Customers type 20-digit tokens into a wall meter. We need its twelve keys, in three columns and four rows, and they must also keep water out of the key openings (IP54).

Heights are from the circuit board's face. Under each key's centre the board has a pair of bare gold combs to be bridged. They are at mains potential (230 V): all that can be touched must stay 8 mm from them, and the meter must stand 8 kV impulses. The cover's wall lies from 10.7 to 13.2 mm, with round-ended openings of 11.4 x 7 mm at 15.2 x 9.8 mm pitch. The face around this sunk area is at 15 mm.

Behind the wall, a frame comes down to 1.5 mm above the board. It has a groove 1.2 mm wide and 9.2 mm deep on a rounded rectangle of 47.8 x 43 mm, corner radius 5.8. Inside it, each column has a free channel 13.6 mm wide.

Keys should travel 0.8 to 1.5 mm under 1.5 to 3 N and return by themselves. The 5 must be found by touch. Yearly need: 200,000.

One compression-moulded silicone mat can be keys, return springs and seal at once, which avoids twelve separate seals.

The mat is 1.5 mm thick, so the frame holds it on the board. A rim 1.5 mm wide and 3 mm high enters the 1.2 mm groove and is squeezed sideways by a fifth. That closes the ring round all the openings.

Each key hangs on a sloping web about 0.5 mm thick, which buckles under the finger and pushes the key back. Whether it falls within 1.5 to 3 N is to be tested. A 4 mm puck under the key stops on the board after 1 mm; its face is printed with conductive carbon ink to bridge the combs.

The combs are live, and so is the ink when it touches them. A finger on the keys or the sunk wall stays at least 13.2 mm from the board, more than the 8 mm needed. But water in the openings is parted from the combs only by the web's 0.5 mm of silicone and the air under it. Whether these stand 8 kV with the keys wet is to be tested before the mat is released.

Air under a key must escape, so a channel 1.5 x 0.5 mm runs under each column and out at the mat's edges.

The keys are 11 x 6.6 mm, 0.2 mm clear all round, and end 16.2 mm above the board: 3 mm proud of the sunk wall. A pip 0.4 mm high marks the 5.

The part in FreeCAD (millimetres):

```python
"""Keypad."""

import math

import FreeCAD as App
import Part
from FreeCAD import Vector

RIB_DRAFT = 0.5
KEY = (11, 6.6)
KEY_TOP = 64.2
KEYS = [(15.2 * (column - 1), 9.8 * (1.5 - row)) for row in range(4) for column in range(3)]
MAT, MAT_R, MAT_T, TRAVEL, PUCK_D = (47.8, 43), 5.8, 1.5, 1, 4
MAT_RIM_W = 1.5
MAT_RIM_H = 3
VENT_W, VENT_DEEP = 1.5, 0.5  # air channels under the keys
BOARD_Z = 46.4
BOARD_T = 1.6
BOARD_TOP = BOARD_Z + BOARD_T


def mat_outline(grow, start, end):
    w, h = (s + 2 * grow for s in MAT)
    block = Part.makeBox(w, h, end - start, Vector(-w / 2, -h / 2, start))
    corners = [e for e in block.Edges if e.BoundBox.ZLength > (end - start) / 2]
    return block.makeFillet(MAT_R + grow, corners)


def oval_wire(size, grow, z):
    x = (size[0] - size[1]) / 2
    r = size[1] / 2 + grow
    a, b = Vector(-x, -r, z), Vector(x, -r, z)
    c, d = Vector(x, r, z), Vector(-x, r, z)
    return Part.Wire([
        Part.LineSegment(a, b).toShape(),
        Part.Arc(b, Vector(x + r, 0, z), c).toShape(),
        Part.LineSegment(c, d).toShape(),
        Part.Arc(d, Vector(-x - r, 0, z), a).toShape(),
    ])


def oval(size, start, end, grow=0, draft=0):
    """An upright slot shape from start to end; draft narrows it on the way."""
    bottom = oval_wire(size, grow, start)
    if not draft:
        return Part.Face(bottom).extrude(Vector(0, 0, end - start))
    inset = (end - start) * math.tan(math.radians(draft))
    return Part.makeLoft([bottom, oval_wire(size, grow - inset, end)], True, True)


def at_keys(shape):
    return [shape.translated(Vector(x, y, 0)) for x, y in KEYS]


def edges_at(shape, z):
    return [e for e in shape.Edges if abs(e.CenterOfMass.z - z) < 0.01]


top = KEY_TOP - BOARD_TOP
rim_top = MAT_T + MAT_RIM_H

keypad = mat_outline(MAT_RIM_W / 2, 0, rim_top)
keypad = keypad.cut(mat_outline(-MAT_RIM_W / 2, MAT_T, rim_top))
keypad = keypad.makeChamfer(0.4, edges_at(keypad, rim_top))

web = oval(KEY, MAT_T, MAT_T + 1.2, grow=1.2, draft=45)  # webs that buckle and return the keys
key = oval(KEY, MAT_T + 1.2, top, draft=RIB_DRAFT)
key = key.makeFillet(0.7, edges_at(key, top))
keypad = keypad.multiFuse(at_keys(web) + at_keys(key)).removeSplitter()

keypad = keypad.cut(at_keys(oval(KEY, 0, MAT_T - 0.2, grow=0.65)))
keypad = keypad.cut(at_keys(oval(KEY, MAT_T - 0.2, MAT_T + 1, grow=0.65, draft=45)))

vent_l = MAT[1] + 2 * MAT_RIM_W
keypad = keypad.cut([
    Part.makeBox(VENT_W, vent_l, VENT_DEEP, Vector(x - VENT_W / 2, -vent_l / 2, 0))
    for x, _ in KEYS[:3]
])

# pucks, faced with conductive carbon ink, that bridge the board's combs
puck = Part.makeCylinder(PUCK_D / 2, MAT_T + 1 - TRAVEL, Vector(0, 0, TRAVEL))
# pip on the 5
pip = Part.makeSphere(0.7, Vector(KEYS[4][0] + 3.2, KEYS[4][1], top - 0.3))
keypad = keypad.multiFuse(at_keys(puck) + [pip]).removeSplitter()

result = keypad
Part.show(result)
```
